A hospital robot has a round base and a nearly square upper housing. This part joins the two shapes. Heights are above the floor; bearings run anticlockwise from the right, with the rear at 270 degrees.

- Below it a laser scanner turns, its top at 285 mm, and must see out all round.
- A round deck, 256 mm in radius, lies inside from 291 to 294 mm.
- The housing's foot, 348 wide and 358 long with 18 mm corners, stands at 408 mm and is lowered in from above. An air grille 184 mm wide begins at 421 mm in its rear face.
- Brackets hold the part with M4 screws at 35, 145, 215 and 325 degrees, 395 mm high; their tabs are bent to suit it.
- At the rear: a 22 mm stop switch at 380 mm, a 19 mm button at 317 mm.
- A light strip, 14 mm high, runs round at 340 mm; its lead enters at 300 degrees.
- It takes 50 N pushes and daily wiping. 300 a year.

Bent sheet can pass from round to square, but the band, the blend and the ledges would then be separate pieces, with seams to close and to wipe daily. And 300 a year do not pay for a large injection mould. So it is vacuum formed from ABS, in a hollow tool that shapes the visible outside. The wall is 3 mm.

The lower edge lies at 288 mm, 3 mm above the scanner. From there a round band rises to 350 mm and gives the light strip a smooth seat. It narrows upward by 1.5 degrees, which frees it from the tool. Inside, it clears the deck by about 2 mm.

Above the band the surface blends into the housing's outline and ends at 440 mm. That rim would hide the lower 19 mm of the air grille, so the rear has a ledge at 420 mm, 244 mm wide. The front has the same ledge.

The opening for the housing is routed with 0.8 mm of play all round. The holes are 22.5 mm for the switch, 19.5 mm for the button, 8 mm for the light's lead and 4.5 mm for the screws.

The part in build123d (millimetres):

```python
"""Shoulder."""

import math
from functools import cache
from build123d import *

def sin(degrees):
    return math.sin(math.radians(degrees))


def cos(degrees):
    return math.cos(math.radians(degrees))


def tan(degrees):
    return math.tan(math.radians(degrees))


def polar(r, degrees):
    return (r * cos(degrees), r * sin(degrees))


def shifted(points, by):
    return [(x + by[0], y + by[1]) for x, y in points]


CLEAR = {3: 3.4, 4: 4.5, 5: 5.5, 6: 6.6}  # ISO 273 medium
LEAD_IN = 0.5
BASE_R, WALL = 260, 3
UPPER_RING_Z = 340
RING_LEAD_D = 8
UPPER_LEAD_ANGLE = 300
REAR = 270
BAND_Z, BAND_TOP, BAND_DRAFT = 288, 350, 1.5
SHOULDER_TOP, SHOULDER_RIM, SHOULDER_BEVEL, CORNER_ARC = 440, 3, 1.5, 10
LEDGE_Z, LEDGE_W = 420, 244
HOUSING_W = 348
HOUSING_L = 358
HOUSING_Z = 408
HOUSING_PLAY = 0.8
EDGE_R = 18
SHOULDER_SCREW_ANGLES, SHOULDER_SCREW_Z = (35, 145, 215, 325), 395
STOP_Z = 380
STOP_THREAD = 22
BUTTON_Z, BUTTON_THREAD = 317, 19
PANEL_HOLE_PLAY = 0.5
CUT = Mode.SUBTRACT


def outline(points, plane=Plane.XZ):
    with BuildSketch(plane) as sketch:
        with BuildLine():
            Polyline(*points, close=True)
        make_face()
    return sketch.sketch


def facing(point, way, x_dir=None):
    """A place whose z points along way; its x lies level unless given."""
    return Location(Plane(point, x_dir=x_dir or Vector(0, 0, 1).cross(Vector(way)), z_dir=way))


def band_r(z):
    return BASE_R - (z - UPPER_RING_Z) * tan(BAND_DRAFT)


def round_section(r, z):
    marks = [corner + side * CORNER_ARC / 2 for corner in range(45, 406, 90) for side in (-1, 1)][:-1]
    return Wire([Edge.make_three_point_arc(*[(*polar(r, angle), z) for angle in (a, (a + b) / 2, b)]) for a, b in zip(marks, marks[1:])])


def square_section(grow, z):
    x, y = HOUSING_W / 2 - EDGE_R, HOUSING_L / 2 - EDGE_R
    corners = [[(*point, z) for point in shifted([polar(EDGE_R + grow, 90 * k + angle) for angle in (0, 45, 90)], centre)]
               for k, centre in enumerate([(x, y), (-x, y), (-x, -y), (x, -y)])]
    return Wire([edge for a, b in zip(corners, corners[1:] + corners[:1]) for edge in (Edge.make_three_point_arc(*a), Edge.make_line(a[2], b[0]))])


@cache
def shoulder_body(inset=0, bottom=BAND_Z):
    """A round band that blends into the square of the housing, with a ledge front and rear."""
    sections = [round_section(band_r(bottom) - inset, bottom), round_section(band_r(BAND_TOP) - inset, BAND_TOP - inset * tan(15))]
    if inset:
        sections += [square_section(SHOULDER_RIM - inset * tan(25), SHOULDER_TOP - inset)]
    else:
        sections += [square_section(SHOULDER_RIM + SHOULDER_BEVEL, SHOULDER_TOP - SHOULDER_BEVEL), square_section(SHOULDER_RIM - LEAD_IN, SHOULDER_TOP)]
    x, z, rise = LEDGE_W / 2 + inset * tan(22.5), LEDGE_Z - inset, 2 * (SHOULDER_TOP - LEDGE_Z)
    with BuildPart() as body:
        add(Solid.make_loft(sections, ruled=True))
        extrude(outline([(x, z), (x + rise, z + rise), (-x - rise, z + rise), (-x, z)]), BASE_R, both=True, mode=CUT)
    return body.part


@cache
def on_shoulder(degrees, z):
    """The place on the shoulder's outside at a bearing and height."""
    way = Vector(*polar(1, degrees), 0)
    point, normal = max(shoulder_body().find_intersection_points(Axis((0, 0, z), way)), key=lambda hit: hit[0].dot(way))
    return facing(point, normal)


SHOULDER_SCREWS = [on_shoulder(angle, SHOULDER_SCREW_Z) for angle in SHOULDER_SCREW_ANGLES]
STOP_AT, BUTTON_AT = on_shoulder(REAR, STOP_Z), on_shoulder(REAR, BUTTON_Z)
SHOULDER_HOLES = [*[(place, CLEAR[4]) for place in SHOULDER_SCREWS], (STOP_AT, STOP_THREAD + PANEL_HOLE_PLAY),
                  (BUTTON_AT, BUTTON_THREAD + PANEL_HOLE_PLAY), (on_shoulder(UPPER_LEAD_ANGLE, UPPER_RING_Z), RING_LEAD_D)]
SHOULDER_OPENING = (HOUSING_W + 2 * HOUSING_PLAY, HOUSING_L + 2 * HOUSING_PLAY, EDGE_R + HOUSING_PLAY)

outside, inside = shoulder_body(), shoulder_body(WALL, BAND_Z - 10)
with BuildPart() as shoulder:
    add(outside)
    add(inside, mode=CUT)
    with BuildSketch(Plane.XY.offset(HOUSING_Z)):
        RectangleRounded(*SHOULDER_OPENING)
    extrude(amount=SHOULDER_TOP, mode=CUT)
    for place, d in SHOULDER_HOLES:
        with Locations(place):
            Cylinder(d / 2, 4 * WALL, mode=CUT)

result = shoulder.part
```
